Each wheel of a 110 kg robot runs in a bearing block that hangs under an axle beam and also carries the wheel's gear motor. Design the block. Datum: the motor's mounting face and the wheel's axis.

- Motor: pilot 40 mm, 2 mm high; M5 screws at the corners of a 49.5 mm square, reaching 8 mm past the face.
- Bearing: 25 x 52 x 20.6 mm, starting 7.5 mm from the face; it must be held both ways.
- The hub's end and its clip turn within 33 mm diameter, from 4.5 mm off the face.
- Beam: underside 37.5 mm above the axis, 25 mm thick, ending 34 mm from the face. Holes for M6 lie 23.5 mm from the face, 16 mm to either side.
- The wheel's nearest screw heads turn 38 mm from the face.
- Load: 540 N upward, 78 mm from the face, and 180 N outward at the floor, 76 mm below the axis.
- Needed: 100 a year.

Bearing and motor must share one axis, or the motor's shaft would be forced sideways. The block is therefore milled from 6061-T6, with the 52 mm bearing seat and the 40 mm motor pilot bored in one set-up.

The pilot bore runs on to the bearing and leaves a 6 mm shoulder for its outer ring, with room for the turning hub end. A circlip in a 55 mm groove holds the other side.

The block is 34 mm deep, which covers bearing and groove and leaves 4 mm to the wheel. At 70 mm wide, 9 mm of wall stands beside the bearing.

The wheel's loads pry the block about its outer top edge: (540 x 44 + 180 x 113.5) / 10.5 = 4.2 kN, or 2.1 kN on each M6 screw. The threads are 10.6 mm deep, and their drilled holes end 2.3 mm short of the bearing bore.

The model, in CadQuery:

```python
"""Wheel block. z = 0 is the face for the motor, and y points up."""

import cadquery as cq

PITCH = {2: 0.4, 2.5: 0.45, 3: 0.5, 4: 0.7, 5: 0.8, 6: 1, 8: 1.25}  # coarse threads, ISO 261

WHEEL_BEARING, WHEEL_BEARING_Z, CIRCLIP_GROOVE = (25, 52, 20.6), -70.5, (55, 2.15)
BLOCK_W, BLOCK_T, BLOCK_UP, BLOCK_Z = 70, 34, 37.5, -78
BLOCK_SCREWS = [(-16, 23.5), (16, 23.5)]  # across the beam, and outboard from the gearbox
WHEEL_MOTOR_PILOT, WHEEL_MOTOR_PITCH = 40, 49.5


def tapped(places, d, depth):
    """Blind threads, with the tap drill two pitches deeper."""
    thread = places.circle(d / 2).extrude(depth)
    drill = places.circle((d - PITCH[d]) / 2).extrude(depth + 2 * PITCH[d])
    return thread.union(drill)


seat = WHEEL_BEARING_Z - BLOCK_Z
block = (
    cq.Workplane("XY", origin=(0, -BLOCK_W / 2, 0))
    .box(BLOCK_W, BLOCK_W / 2 + BLOCK_UP, BLOCK_T, centered=(True, False, False))
    .edges("|Z and <Y")
    .chamfer(4)
    .faces(">Z")
    .workplane(origin=(0, 0, BLOCK_T))
    .cboreHole(WHEEL_MOTOR_PILOT, WHEEL_BEARING[1], BLOCK_T - seat)
    .faces(">Z")
    .edges("%CIRCLE")
    .chamfer(0.5)
)

# groove, DIN 472
groove = (
    cq.Workplane("XY", origin=(0, 0, seat + WHEEL_BEARING[2]))
    .circle(CIRCLIP_GROOVE[0] / 2)
    .extrude(CIRCLIP_GROOVE[1])
)
motor_screws = cq.Workplane("XY").rarray(WHEEL_MOTOR_PITCH, WHEEL_MOTOR_PITCH, 2, 2)
beam_screws = cq.Workplane("XZ", origin=(0, BLOCK_UP, 0)).pushPoints(BLOCK_SCREWS)

result = (
    block.cut(groove)
    .cut(tapped(motor_screws, 5, 11))
    .cut(tapped(beam_screws, 6, 10.6))
)
```
